Job: hold one end of a shock absorber's coil spring and let the rider move it 9 mm along the tube to set preload.

The tube is aluminium with an M52 x 1.5 outside thread. The spring has flat ground ends, is 61 mm inside and 85 mm outside, of 12 mm wire, and must stay centred so that it doesn't rub the tube. It presses with 2.4 kN when the rider turns the part at the top of its range and with 9.7 kN at full stroke. With the spring's seat face as zero, a lock ring with a 66 mm contact face jams against the back, on the side away from the spring. Adjustment is by hook spanner, in small steps, on the motorcycle. Dirt and salt get everywhere. 1,500 a year are needed.

The tube's thread does the lifting: 1.5 mm a turn, so six turns cover the 9 mm. Twelve notches round the rim give the hook spanner a fresh hold every 30°, or 0.125 mm of preload. They are 6.5 mm wide and 3 mm deep, with 1.5 mm corner radii.

The rim is 7 mm thick and 74 mm across. It carries the inner half of the wire, to just beyond its centre line, and stays inside the spring's outline. A collar 60.4 mm across and 3 mm high enters the spring and centres it with 0.3 mm a side. The collar also lengthens the thread to 10 mm, where 9.7 kN makes about 9,700 / (π x 51 x 10 / 2) = 12 MPa in shear.

That suits 6061-T6, turned from tube, threaded and notched. The back is flat and its notches stop at a 68 mm circle, clear of the lock ring's face.

The part in CadQuery (millimetres):

```python
"""Preload ring. Z = 0 is the back; the spring's seat face is at Z = 7, with the collar above it."""

import cadquery as cq

TUBE_THREAD = (52, 1.5)
RING_D = 74
SEAT_T = 7
PILOT_D = 60.4
PILOT_H = 3
NOTCHES, NOTCH_W, NOTCH_DEPTH, NOTCH_R = 12, 6.5, 3, 1.5

thread = TUBE_THREAD
thickness = SEAT_T
collar_d = PILOT_D
collar_h = PILOT_H

top = thickness + collar_h

seat = cq.Workplane("XY").circle(RING_D / 2).extrude(thickness).edges("%CIRCLE").chamfer(0.4)
collar = cq.Workplane("XY").circle(collar_d / 2).extrude(top).edges(">Z").chamfer(0.3)
bore = cq.Workplane("XY").circle(thread[0] / 2).extrude(top)

ring = seat.union(collar).cut(bore)
ring = ring.edges(cq.selectors.RadiusNthSelector(0)).chamfer(0.3)

notch = (
    cq.Workplane("XY")
    .box(NOTCH_W, NOTCH_W, thickness, centered=(True, True, False))
    .edges("|Z")
    .fillet(NOTCH_R)
)
notches = (
    cq.Workplane("XY")
    .polarArray(RING_D / 2 - NOTCH_DEPTH + NOTCH_W / 2, 0, 360, NOTCHES)
    .eachpoint(lambda loc: notch.val().moved(loc))
)

result = ring.cut(notches)
```
